Three of these lead signals out of a sealed ceramic vacuum cell and carry a small circuit board. That makes 6,000 a year, and one design should serve all three places.

Take the cell's alumina back as the datum. Each pin enters a 0.9 mm hole; two holes go through 5 mm of alumina, the third is blind and 3 mm deep. The joint is brazed at 900 °C in vacuum and must stay helium-tight from 0 to 60 °C, and through bake-out at 70 °C. At least 2 mm of pin should sit in the hole.

The board is 1 mm thick with 1.1 mm holes. Its underside should lie 1.5 to 2.5 mm above the datum, and it is soldered from above. The only load is the board's own weight.

The joint decides the material. Kovar expands nearly like alumina up to about 450 °C, but faster above that. The silver-copper filler freezes near 780 °C, and from there down to room temperature the pin shrinks about 1 µm more across its 0.8 mm than the hole does. That strains the filler by about 1%, which it takes up by yielding, as it is soft.

The pin is 0.8 mm thick, which leaves 0.05 mm all round in the ceramic for filler and 0.15 mm in the board for solder. A collar 1.6 mm across and 2 mm high does three jobs. It stops the pin at the right depth, covers the hole's edge with a braze land 0.35 mm wide, and seats the board without a jig.

Both ends are 2.5 mm long, so the pin can't be fitted upside down. Below, that leaves 0.5 mm free in the blind hole; above, 1.5 mm stands proud of the board for the solder.

It is turned from rod of the collar's diameter and tumbled. It goes into the braze bare, and the free end is nickel-plated afterwards so that solder takes.

CAD program (OpenSCAD, mm):

```openscad
// Cell pin. Its collar stands on the cell's back and carries the converter board.

$fn = 96;

pin_d = 0.8;
pin_end = 2.5;
pin_collar_d = 1.6;
pin_collar_h = 2;

module pin() {
    cylinder(d = pin_collar_d, h = pin_collar_h);
    translate([0, 0, -pin_end])
        cylinder(d = pin_d, h = pin_collar_h + 2 * pin_end);
}

pin();
```
